- Lower equipment deck in an indoor robot, clamped between stacked pillars by M6 studs at (±45,±92). Datum: the pillars' centre, x across, y rearward, mm.
- Wheel driver, 97 × 150, 0.43 kg: M4 at (−112,±69), (−32,±69).
- Control board, 100 × 160, on 12 mm standoffs (M3, body 4.2) at x = 23 and 113, y = 0 and ±75. It gives off heat and needs air from below.
- Gyroscope: M3 at (−3,±12.5). Rear panel's plug: M3 at (±19,100).
- Radar bracket, hung below: M3 at (±16,−123).
- Cable bushings for 25 mm holes at (0,±45), (0,−94), (78,95).
- The shell's inside is about 175 from the centre at the sides.
- Needed: 200 a year.

The units weigh well under a kilogram together, so 3 mm sheet is enough, and it gives the M3 threads a full diameter. An M4 thread would have less than that, so the wheel driver's four holes are 5.4 for self-clinching nuts. The board's standoffs are pressed into 4.2 holes.

The outline is 244 × 224 with 20 mm corners. It holds the driver and the board side by side and stays well inside the shell. Only the radar needs to stand further forward, so a tongue 56 wide runs 20 past the front edge, and the rest of the deck stays short.

Two openings, 66 × 58, let air rise to the board. A strip 14 wide is left between them.

Laser cutting makes the outline and large holes; a jig places the threads and the pressed seats.

The part in CadQuery (millimetres):

```python
"""Electronics deck."""

import cadquery as cq


def four(x, y):
    return [(i * x, j * y) for i in (-1, 1) for j in (-1, 1)]


GROMMET_HOLE = 25  # hole in the panel
DRIVER_HOLES = (40, 69)
GYRO = (18, 18, 8, 25)
PANEL_SOCKET = (14, 30, 18, 38)
CLINCH = {4: (7.9, 5.4), 5: (8.7, 6.4)}
CLINCH_HOLE = CLINCH[4][1]
STANDOFF_D = 4.2
PLATE_T = 5
DECK_T = 3
CHASSIS_Z = 70
CHASSIS_TOP = CHASSIS_Z + PLATE_T
CLEAR = {2.5: 2.9, 3: 3.4, 4: 4.5, 5: 5.5, 6: 6.6}  # ISO 273, medium
PILLAR_AT = (45, 92)
PILLAR_L = 106
DECK_Z = CHASSIS_TOP + PILLAR_L
DECK_W, DECK_L, DECK_R, DECK_TONGUE = 244, 224, 20, (56, 20)
DRIVER_AT, BOARD_AT, GYRO_AT, PANEL_SOCKET_AT = (-72, 0), (68, 0), (-3, 0), (0, 100)
DECK_GROMMETS = {"left": (0, -45), "right": (0, 45), "front": (0, -94), "battery": (78, 95)}
RADAR_Y = -144
RADAR_SCREWS = [(-21, -16), (-21, 16)]
BOARD_HOLES = [(x, y) for x in (-45, 45) for y in (-75, 0, 75)]


def around(at, offsets):
    return [(at[0] + x, at[1] + y) for x, y in offsets]


def sides(points):
    """Points of the left side (+x), then their mirror images."""
    return [(side * x, y) for side in (1, -1) for x, y in points]


def ears(size):
    return [(0, -size[3] / 2), (0, size[3] / 2)]


def spots(places, points):
    """Where points of placed pieces lie, seen from above."""
    return [(place * cq.Location(cq.Vector(*point))).toTuple()[0][:2] for place in places for point in points]


RADAR_BRACKET = cq.Location((0, RADAR_Y, DECK_Z - DECK_T), (0, 0, -90))
PILLARS = four(*PILLAR_AT)
DRIVER_SCREWS = around(DRIVER_AT, four(*DRIVER_HOLES))
GYRO_TAPS, PANEL_SOCKET_TAPS = around(GYRO_AT, ears(GYRO)), sides([(PANEL_SOCKET[3] / 2, PANEL_SOCKET_AT[1])])
RADAR_TAPS = spots([RADAR_BRACKET], RADAR_SCREWS)
DECK_TAPS = {3: GYRO_TAPS + PANEL_SOCKET_TAPS + RADAR_TAPS}
DECK_STANDOFFS = around(BOARD_AT, BOARD_HOLES)


def rounded_plate(width, length, radius, points):
    """Plates with rounded corners, centred on the points."""
    return cq.Workplane("XY").pushPoints(points).rect(width, length).extrude(DECK_T).edges("|Z").fillet(radius)


deck = (
    rounded_plate(DECK_W, DECK_L, DECK_R, [(0, 0)])
    .union(rounded_plate(DECK_TONGUE[0], 2 * DECK_TONGUE[1], 6, [(0, -DECK_L / 2)]))  # carries the radar
    .cut(rounded_plate(66, 58, 8, around(BOARD_AT, [(0, -36), (0, 36)])))  # air for the board
)

for d, points in (
    *DECK_TAPS.items(),
    (CLEAR[6], PILLARS),
    (STANDOFF_D, DECK_STANDOFFS),
    (CLINCH_HOLE, DRIVER_SCREWS),
    (GROMMET_HOLE, list(DECK_GROMMETS.values())),
):
    deck = deck.faces(">Z").workplane(origin=(0, 0, 0)).pushPoints(points).hole(d)

result = deck
```
